- In a right-angle drive, a gearbox with a hollow shaft is clamped on to a 40 mm drive shaft. This piece passes the clamp force from the hollow shaft to the nearest bearing.
- Datum: the end face of the hollow shaft, which is 55 mm outside and 40 mm inside.
- The bearing's inner ring starts 20 mm from it: 40 mm bore, 54 mm outside. Its seal begins there and must not be touched.
- The shaft between them is 39.96 mm in diameter, rising to 40.01 mm at the bearing.
- Clamp force: up to 40 kN, from an M12 screw. The spacer turns with the shaft at 42 rpm.
- It has to slide off by hand when the bearing is changed.
- Inside a closed hull; 200 a year.

Clamp force decides the section here. The ring is 50 mm outside and 40.2 mm inside; after its 0.5 mm chamfers, each end face keeps about 550 mm². At 40 kN that is 73 MPa, well within S235, so a harder steel would gain nothing.

The 50 mm outside stays 2 mm inside the bearing's inner ring all round, and so clear of its seal. The bore leaves 0.2 mm over the shaft's largest diameter there, and the ring slides on and off by hand.

It is turned from tube and faced to 20 mm. Both faces need to be square, because a wedge-shaped spacer would bend the shaft when the screw is tightened.

The model, in build123d:

```python
"""Shaft spacer. Between the gearbox's hollow shaft and the nearest bearing's inner ring.

z runs along the shaft from the middle of the machine: the hollow shaft's end face is at z = 384, the bearing at z = 404.
"""

from build123d import *

EDGE = 0.5  # lead-in chamfer
SHAFT_START = 243
DRIVE_BEARING_Y = (404, 492)
GEARBOX_W = 130
HOLLOW_PROUD = 6
HOLLOW_START = SHAFT_START - 1
SHAFT_SPACER = (50, 40.2)
GEARBOX_BACK = HOLLOW_START + HOLLOW_PROUD
GEARBOX_Y = GEARBOX_BACK + GEARBOX_W


def rod(diameter, start, end, plane=Plane.XY, points=((0, 0),), mode=Mode.ADD):
    """Cylinders square to a plane, in the part being built."""
    with Locations(*(plane * Pos(x, y, (start + end) / 2) for x, y in points)):
        Cylinder(diameter / 2, abs(end - start), mode=mode)


def bore(diameter, start, end, plane=Plane.XY, points=((0, 0),)):
    rod(diameter, start, end, plane, points, Mode.SUBTRACT)


def make_ring(outside, inside, start, end, edge=0):
    """A plain ring about Z: washers, spacers and bearing rings."""
    with BuildPart() as part:
        rod(outside, start, end)
        bore(inside, start, end)
        if edge:
            chamfer(part.edges().filter_by(GeomType.CIRCLE), edge)
    return part.part


result = make_ring(*SHAFT_SPACER, GEARBOX_Y + HOLLOW_PROUD, DRIVE_BEARING_Y[0], EDGE)
```
